This is the live surface that a charging dock touches on the back of a mobile robot. There are two on each robot, one 18 mm above the other, so 1600 a year.

Take the middle of the contact's back face as datum. That face lies on a 6 mm insulating block, level with the inside of a 1.5 mm steel panel. M4 x 10 screws come through the block at 24 mm to each side. A ring terminal 1 mm thick lies on the back face, 9 mm to one side, under an M4 x 6 screw. Both contacts share a panel opening of 76 x 34 mm and must stay at least 2 mm from its edge.

The dock's sprung tips are 4 mm across and press with up to 30 N. They land up to 25 mm off sideways and 2 mm off in height. They carry 5 A at 43.2 V. A stop button nearby reaches 7 mm out of the panel, and the dock must not touch it.

The contact has to conduct, wear well and take threads, so I mill it from C360 brass bar, which cuts cleanly, and plate it with 5 µm of nickel against tarnish.

The dock's scatter sets the face. Sideways a tip needs 25 + 2 = 27 mm from the middle, and a 70 mm bar with round ends gives that with room over. In height it needs 2 + 2 = 4 mm. A 10 mm bar with 1 mm chamfers has a flat of 8, which is just enough. The chamfers let a sliding tip ride on without catching. Between the two contacts 8 mm stay free, so one tip cannot bridge them.

It is 11 deep and so stands 9.5 out of the panel, 2.5 beyond the stop button.

Three M4 threads enter from behind, 6.5 deep. The deepest screw reaches 5 into the bar. With drill run-out the holes end about 1.4 short of the front, so the contact face stays whole.

The model, in build123d:

```python
"""Dock contact."""

import math
from build123d import *

PITCH = {3: 0.5, 4: 0.7, 5: 0.8, 6: 1.0}
CONTACT = (70, 10, 11)
CONTACT_SCREWS = 24
CONTACT_THREAD = 6.5
TERMINAL_X = -9


def tan(degrees):
    return math.tan(math.radians(degrees))


def polygon(points):
    area = sum(a[0] * b[1] - b[0] * a[1] for a, b in zip(points, points[1:] + points[:1]))
    with BuildSketch() as shape:
        Polygon(*(points if area > 0 else points[::-1]), align=None)
    return shape.sketch


def turned(profile):
    """A solid of revolution about z from (radius, z) corners."""
    with BuildPart() as solid:
        with BuildSketch(Plane.XZ):
            add(polygon(profile))
        revolve(axis=Axis.Z)
    return solid.part


def blind_thread(d, depth):
    """What drill and tap take from a face at z = 0: the thread, three pitches of core hole and the drill's point."""
    core, deep = (d - PITCH[d]) / 2, depth + 3 * PITCH[d]
    return turned([(0, 0), (d / 2, 0), (d / 2, -depth), (core, -depth), (core, -deep), (0, -deep - core * tan(31))])


CONTACT_THREADS = [(x, 0) for x in (-CONTACT_SCREWS, TERMINAL_X, CONTACT_SCREWS)]

with BuildPart() as contact:
    with BuildSketch():
        SlotOverall(*CONTACT[:2])
    extrude(amount=-CONTACT[2])
    chamfer(contact.edges().group_by(Axis.Z)[0], 1)
    with Locations(*CONTACT_THREADS):
        add(blind_thread(4, CONTACT_THREAD), mode=Mode.SUBTRACT)

result = contact.part
```
